- A drone's camera carries its own tilt servo. This part ties the servo's output to the fixed cradle, so that the camera turns, and it is the camera's right-hand bearing.
- Datum: tilt axis, x outward from the camera's middle.
- Servo output: 2.5 mm square from x = 11.95 to 14.8, tapped M1.6 in its end.
- Camera wall: x = 14 to 15, with a 5.8 mm round hole; it turns 90° on this part.
- Cradle prong: x = 15.3 to 17.3, its hole 6.55 round with a flat 2.88 above the axis.
- A 5 mm long M1.6 screw, head 3.2 across and 1.3 high, holds it to the servo.
- It is put in from outside, after the camera hangs in its cradle.
- Torque: 25 N mm at most. Yearly need: 60,000.

Everything has to enter from outside, so the sections grow outward: a 5.6 mm journal for the camera's wall, a 6.4 mm keyed length for the prong, then a 10 mm flange that stops against the prong's outer face.

The flat on the keyed length carries the torque. Its edge lies 1.55 mm off the centre, so 25 N mm makes about 16 N there, which ABS stands. The 0.15 mm of play round the key is filled with glue, so the camera does not rattle between directions.

A square socket takes the servo's output. Between its end at 14.8 mm and the screw's seat at 16.6 mm stands a 1.8 mm web, which the screw clamps to the servo. The head is sunk below the flange's face. All hollows run along the axis, so the piece moulds between two halves parted under the flange.

The model, in OpenSCAD:

```openscad
// Tilt coupler. Keys the servo's output to the cradle, and is the camera's right journal.

$fn = 96;

trunnion_d = 5.6;
trunnion_flange_d = 10;
fork_x = 15.3;
fork_t = 2;
servo_end_x = 14.8;
coupler_seat_x = 16.6;

face = fork_x + fork_t + 0.05;
eps = 0.01;

// local x, y, z lie along y, z, x
module along_x() {
    rotate([90, 0, 90]) children();
}

module bore(d, z0, z1) {
    translate([0, 0, z0]) cylinder(d = d, h = z1 - z0);
}

// A round section with a flat on top.
module keyed(z0, z1) {
    translate([0, 0, z0])
        linear_extrude(z1 - z0)
            difference() {
                circle(d = trunnion_d + 0.8);
                translate([-5, trunnion_d / 2]) square([10, 5]);
            }
}

// The journal and its flange, as a profile of (r, z).
module journal() {
    rotate_extrude()
        polygon([
            [0, 12],
            [trunnion_d / 2 - 0.3, 12],
            [trunnion_d / 2, 12.3],
            [trunnion_d / 2, face],
            [trunnion_flange_d / 2, face],
            [trunnion_flange_d / 2, face + 0.8],
            [trunnion_flange_d / 2 - 0.5, face + 1.3],
            [0, face + 1.3]
        ]);
}

// The square socket for the servo's output.
module socket() {
    translate([0, 0, 11])
        linear_extrude(servo_end_x - 11)
            offset(r = 0.5) square(2.5 - 2 * 0.5, center = true);
}

along_x()
    difference() {
        union() {
            journal();
            keyed(fork_x, face + eps);
        }
        socket();
        bore(1.8, 14, face);
        bore(3.5, coupler_seat_x, face + 2);
    }
```
